We need the lower case of a drone's removable battery, 50,000 a year. Datum: mid-plane x, y to the tail, z up from the floor; mm.

- Pack: outline corners (±22.4,3.7), (±28.5,14.4), (±28.5,52.5; R520), (±22.6,95; R5); the bay's inside is at most 1.2 smaller at its rim, z 56.5, narrowing 1° downward to a floor at z 41.1. Each side wall has a window at y 35, 9 wide, z 52–55.2.
- Upper case: wall 1.4, standing on the rim, notched 11.4 wide at y 35 up to z 62.4. Screws of 1.4 from below at (±20,19), (±20,53) through the circuit board, and (±15,87), meeting at z 59.5.
- Board: underside z 61; locating holes (±20,57).
- Cells: 34×76×16, centred at y 45.3.
- Plug: 5×16 at (20.5,36), through the floor; ears at y ±11.5 from it, z 45.6.

The pack, about 110 g, must stay in upside down and come out by thumb and finger, under 10 N a side. IEC 62133-2 applies.

Battery safety points to a flame-retardant plastic, and the catches to a tough one: PC-ABS V0, injection moulded. Walls and floor are 0.9 mm, since the bay supports them. The tub clears the bay by 0.25 mm a side, and a chamfer round its foot leads it in.

Each catch is a leaf cut free from the side wall, 16 mm wide and 1.5 mm thick, rooted at z 43. Its hook reaches 0.7 mm behind the bay's wall, and its grip at z 61 comes out through the notch above. With a rigid root, 7.5 N on the grip would free the hook at 23 MPa; the thinner floor below gives too, so the real force is lower. A slide on each side forms hook and grip.

Six hollow posts take the screws from below, beside and behind the cells, so no screw points at a pouch. Two small pins hold the board while it is wired.

The model, in FreeCAD:

```python
"""Battery tub."""

import FreeCAD as App
import Part
from FreeCAD import Vector
from math import atan2, cos, radians, tan

DRAFT = 1
LOW_DRAFT = 0.7
GAP = 0.1
SKIN = 0.9                                               # the tub's walls and floor, which lie inside the bay
BLEND = 0.55
TINY, SMALL, LARGE = 1.4, 1.7, 2.0                       # thread-forming screws
PILOT = {TINY: 1.1, SMALL: 1.35, LARGE: 1.6}
CLEAR = {TINY: 1.6, SMALL: 1.9, LARGE: 2.2}
BOSS = {TINY: 3.2, SMALL: 3.6, LARGE: 4.2}
WELL = {TINY: 3.1, SMALL: 3.6, LARGE: 4.2}               # room for the head
RIM_Z = 56.5
HALF_W = 28.5
BAY_Y = 3.5
TAIL_Y = 95
HIP = (HALF_W, 52.5, 520)
TAIL = (22.6, TAIL_Y, 5)
SOCKET = (5, 16)
SOCKET_AT = (20.5, 36)
SOCKET_EAR = 11.5
SOCKET_SCREWS = [(SOCKET_AT[0], SOCKET_AT[1] + side * SOCKET_EAR) for side in (1, -1)]     # through the ears, which take the battery's push
BAY_WALL, CASE_WALL, TUB_WALL, TUB_Z, TUB_TOP = 1.2, 1.4, SKIN, 41.2, 57.8
TUB_LEAD = (1, 1.5)
PACK_Z = 61
PACK_SCREWS = [(x, y) for y in (19, 53) for x in (-20, 20)]         # beside the cells: each holds tub, board and top together
TAIL_SCREWS, TAIL_MEET, PLUG_SEAT = [(-15, 87), (15, 87)], 59.5, 45.6
PACK_PINS, PACK_PIN_D = [(-20, 57), (20, 57)], 1.4                  # locate the board while it is wired
LATCH_Y, LEAF_W, LEAF_ROOT, GRIP_W, GRIP_X, GRIP_Z = 35, 16, 43, 11, 29.5, (59.9, 62.2)
HOOK_W = 8
HOOK_Z = (52.4, 55)
HOOK_CATCH = 0.7
LEAF_T = 1.5


def both(half):
    """An outline from its right half, listed from nose to tail."""
    return [*half, *((-p[0], *p[1:]) for p in reversed(half))]


def oblong(x0, x1, y0, y1, r=0):
    return [(x0, y0, r), (x1, y0, r), (x1, y1, r), (x0, y1, r)]


def pad(x, y, w, l, r=0):
    return oblong(x - w / 2, x + w / 2, y - l / 2, y + l / 2, r)


def rim(points, inset=0, z=0):
    """A closed outline through corners (x, y, radius), anticlockwise, moved inward by inset."""
    spots, corners = [Vector(p[0], p[1], z) for p in points], []
    for k, p in enumerate(points):
        a = (spots[k] - spots[k - 1]).normalize()
        b = (spots[(k + 1) % len(spots)] - spots[k]).normalize()
        turn = atan2(a.cross(b).z, a.dot(b))
        inward = Vector(-a.y - b.y, a.x + b.x, 0).normalize()
        corner, hand = spots[k] + inward * (inset / cos(turn / 2)), 1 if turn > 0 else -1
        r = max(p[2] - hand * inset, 0.2) if len(p) > 2 and p[2] else 0
        reach = r * tan(abs(turn) / 2)
        corners.append((corner - a * reach, corner + inward * (hand * r * (1 / cos(turn / 2) - 1)), corner + b * reach))
    edges = []
    for (start, middle, end), following in zip(corners, corners[1:] + corners[:1]):
        if (end - start).Length > 1e-5:
            edges.append(Part.Arc(start, middle, end).toShape())
        if (following[0] - end).Length > 1e-5:
            edges.append(Part.LineSegment(end, following[0]).toShape())
    return Part.Wire(edges)


def stack(*levels):
    """A ruled loft through levels (z, outline, inset)."""
    return Part.makeLoft([rim(points, inset, z) for z, points, inset in levels], True, True)


def prism(points, z0, z1, inset=0, draft=0):
    """An outline extruded from z0 to z1; draft narrows it on the way."""
    if not draft:
        return Part.Face(rim(points, inset, z0)).extrude(Vector(0, 0, z1 - z0))
    return stack((z0, points, inset), (z1, points, inset + abs(z1 - z0) * tan(radians(draft))))


def peg(x, y, z0, z1, d, draft=0):
    """A boss or hole from its root z0 to its end z1, where it is d across."""
    root, way, h = Vector(x, y, z0), Vector(0, 0, 1 if z1 > z0 else -1), abs(z1 - z0)
    if draft:
        return Part.makeCone(d / 2 + h * tan(radians(draft)), d / 2, h, root, way)
    return Part.makeCylinder(d / 2, h, root, way)


def pilot(x, y, mouth, end, screw):
    """The cored hole for a thread-forming screw; it has its size at half its depth."""
    return peg(x, y, mouth, end, PILOT[screw] - lean(abs(end - mouth), LOW_DRAFT), LOW_DRAFT)


def flipped(shape):
    return shape.mirror(Vector(0, 0, 0), Vector(1, 0, 0))


def twins(*shapes):
    return [*shapes, *map(flipped, shapes)]


def lean(height, draft=DRAFT):
    return height * tan(radians(draft))


PACK_FRONT = [(22.4, BAY_Y + 0.2), (HALF_W, 14.4)]
TUB_PLAN = both([*((x, y, 5) for x, y in PACK_FRONT), HIP, TAIL])


def pack_posts():
    """x, y and top of each hollow post of the tub."""
    return [*((x, y, PACK_Z) for x, y in PACK_SCREWS), *((x, y, TAIL_MEET) for x, y in TAIL_SCREWS)]


def tub(wall=0, top=TUB_TOP):
    inset, knee = CASE_WALL + GAP / 2 + wall, TUB_Z + TUB_LEAD[1] + 0.3 * wall
    foot = inset + lean(RIM_Z - knee)
    return stack((TUB_Z + wall, TUB_PLAN, foot + TUB_LEAD[0] * (1 - 0.45 * wall)), (knee, TUB_PLAN, foot), (RIM_Z, TUB_PLAN, inset),
                 (top, TUB_PLAN, inset + lean(top - RIM_Z, -DRAFT if wall else 5)))


outer = HALF_W - 0.35 - CASE_WALL                    # the wall's outside at the catch
catch = outer + CASE_WALL - BAY_WALL + HOOK_CATCH

leaves = twins(prism(pad(30, LATCH_Y, 11, LEAF_W + 1), TUB_Z, TUB_TOP + 1).cut(tub(LEAF_T, TUB_TOP + 2)))
room = tub(TUB_WALL, TUB_TOP + 1)
room = room.makeFillet(BLEND, [e for e in room.Edges if e.CenterOfMass.z < TUB_Z + TUB_WALL + GAP])
case = tub().cut(room.cut(leaves))

slots = []
for y in (LATCH_Y - LEAF_W / 2 - 0.5, LATCH_Y + LEAF_W / 2 + 0.5):
    slots += twins(prism(pad(26, y, 6, 1.0), LEAF_ROOT, 60, 0, -LOW_DRAFT))
case = case.cut(slots)

for width, section in ((HOOK_W, [(outer - 0.5, HOOK_Z[0]), (outer - 0.1, HOOK_Z[0]), (catch, HOOK_Z[1] - 0.4), (catch, HOOK_Z[1]), (outer - 0.5, HOOK_Z[1])]),
                       (GRIP_W, [(outer - 0.75, RIM_Z + 0.3), (outer + 1.2, RIM_Z + 0.3), (outer + 1.2, GRIP_Z[0] - 0.6), (GRIP_X, GRIP_Z[0], 0.4),
                                 (GRIP_X, GRIP_Z[1], 0.6), (outer - 0.6, GRIP_Z[1])])):
    bars = twins(prism(section, -width / 2, width / 2))
    for bar in bars:
        bar.Placement = App.Placement(Vector(0, LATCH_Y, 0), App.Rotation(Vector(1, 0, 0), 90))
    case = case.fuse(bars)

floor = TUB_Z + TUB_WALL / 2
posts = [peg(x, y, floor, top, WELL[TINY] + 1.9, LOW_DRAFT) for x, y, top in pack_posts()]
posts += [peg(x, y, floor, PLUG_SEAT, BOSS[TINY], DRAFT) for x, y in SOCKET_SCREWS]
case = case.fuse(posts)
for x, y in PACK_PINS:
    case = case.fuse([prism(pad(x, y - 0.6, PACK_PIN_D, 3, 0.6), PACK_Z, floor, 0, -LOW_DRAFT),
                      peg(x, y, PACK_Z, PACK_Z + 1.4, PACK_PIN_D - 0.3, 5)])
case = case.removeSplitter()

for x, y, top in pack_posts():
    case = case.cut([peg(x, y, TUB_Z - 1, top - TUB_WALL, WELL[TINY], LOW_DRAFT), peg(x, y, top - 2, top + 1, CLEAR[TINY])])
case = case.cut([prism(pad(*SOCKET_AT, *SOCKET, 0.5), TUB_Z - 1, TUB_Z + 2, -GAP),
                 *(pilot(x, y, PLUG_SEAT, TUB_Z + TUB_WALL, TINY) for x, y in SOCKET_SCREWS)])

result = case
Part.show(result)
```
